Where two rail lengths meet, a shuttle track rests on a wide sleeper, a folded channel with its open side down, and this part reinforces the channel from inside. Measured from the sleeper's centre, the channel is 360 mm long and 150.5 mm wide inside, with 7 mm inner bend radii, a 4.8 mm floor and sides that reach 13.2 mm below that floor. M12 levelling feet stand 157 mm to each side along its length and may be set up to 42 mm further in; their nuts, with 26 mm flanges, press up from below. Four M8 rail screws come down at 45 mm along the rail and 30.2 mm across it, and need threads here. A wheel puts 8 kN on the middle. The track stands indoors, and eighty pads are needed a year.

The pad has to carry 8 kN out to two feet and give four screws a thread. I make it a laser-cut S355 plate, 132 × 332 × 12.7 mm, welded into the channel. At 132 mm wide it lies on the flat floor and clears both bend radii.

Between feet 314 mm apart the moment is 8000 × 314 / 4 = 628 N·m. The pad alone, 3548 mm³, sees 177 MPa, half of yield, before the channel helps. The same thickness gives an M8 screw 1.6 diameters of thread and stays inside the channel's sides.

Each end has a 16 mm slot, open outward, that begins 107 mm from the middle. It lets the foot move through its whole setting range, and the nut's flange bears on both prongs. The threads are drilled and tapped after welding, through the sleeper's own holes, so they line up. Zinc plating follows.

The model, in CadQuery:

```python
"""Joint pad."""

import cadquery as cq

GUIDE_BAR_W = 44.45
GUIDE_SLOT = 15.875
RAIL_SCREW_Y = (GUIDE_BAR_W + GUIDE_SLOT) / 2
JOINT_SLEEPER_W = 160
JOINT_SCREW_X = 45
PAD_EDGE, PAD_H, PAD_L = 14, 12.7, 332  # the pad lies so far inside a sleeper's sides, and its forks reach past both feet
FOOT_Y = 157
FOOT_SLOT_W, FOOT_SLOT_L = 16, 58
BOTH = (-1, 1)

JOINT_SCREWS = [(a * JOINT_SCREW_X, b * RAIL_SCREW_Y) for a in BOTH for b in BOTH]
width = JOINT_SLEEPER_W
run_out = FOOT_SLOT_W
foot_slots = [(0, s * (FOOT_Y + (FOOT_SLOT_W - FOOT_SLOT_L + run_out) / 2)) for s in BOTH]

pad = (
    cq.Workplane("XY")
    .rect(width - 2 * PAD_EDGE, PAD_L)
    .extrude(-PAD_H)
    .pushPoints(foot_slots)
    .slot2D(FOOT_SLOT_L + run_out, FOOT_SLOT_W, 90)
    .cutBlind(-PAD_H)
    .pushPoints(JOINT_SCREWS)
    .circle(8 / 2)
    .cutBlind(-PAD_H)
)

result = pad
```
